- Carries one end of a 100 mm excavator pin in an upright plate of a grapple's bracket.
- Datum: the plate's outer face. The plate is 30 mm thick, and its ear has a radius of 98 mm round the pin; its hole is cut to suit.
- A loose shim on the pin bears on the inner end, 40 mm behind the datum.
- A collar on the pin sits against the outer end, 22 mm in front of it.
- The bore must line up with a second boss in the opposite plate.
- Load: 332 kN across the pin. The pin is locked and doesn't turn in the boss.
- Needed: 240 a year, for outdoor use.

Shim and collar fix the length at 62 mm. Less the 1 mm chamfers, the pin presses with 332 kN/(100 × 60) = 55 MPa; in the bare 30 mm plate it would be 111 MPa.

The outside is 148 mm. That gives a 24 mm wall and leaves 23.5 mm of the ear round its 149 mm hole. The ear is the weaker ring, as it is only 30 mm thick against the boss's 62 mm. Even if it took the whole pull alone, it would bear 332 kN/(2 × 23.5 × 30) = 235 MPa on average, and S355 of this thickness yields at 345 MPa. It is turned from S355 tube, which welds to the plate without special care.

An 8 mm skirt lies on the plate's outer face and sets the depth while the boss is tacked. Welding pulls the two plates out of line, so the 100 mm bore is finished afterwards, through both bosses in one pass. The program shows it finished; before welding it is turned to only 96 mm, which leaves 2 mm a side to bore out.

The part in OpenSCAD (millimetres):

```openscad
// Mount boss.

$fn = 192;

MOUNT_D = 100;
MOUNT_BOSS_D = 148;
SKIRT = 8;
EDGE = 2;
MOUNT_BOSS_PROUD = 22;
MOUNT_BOSS_TAIL = 40;

// A boss that is welded through a plate: its skirt lies on the plate at z = 0.
module boss(bore, outside, proud, tail) {
    a = bore / 2;
    b = outside / 2;
    rotate_extrude()
        polygon([
            [a + 1, -tail], [b - 1, -tail], [b, 1 - tail], [b, 0],
            [b + SKIRT, 0], [b + SKIRT, EDGE], [b, EDGE + SKIRT],
            [b, proud - EDGE], [b - EDGE, proud],
            [a + 1, proud], [a, proud - 1], [a, 1 - tail]
        ]);
}

boss(MOUNT_D, MOUNT_BOSS_D, MOUNT_BOSS_PROUD, MOUNT_BOSS_TAIL);
```
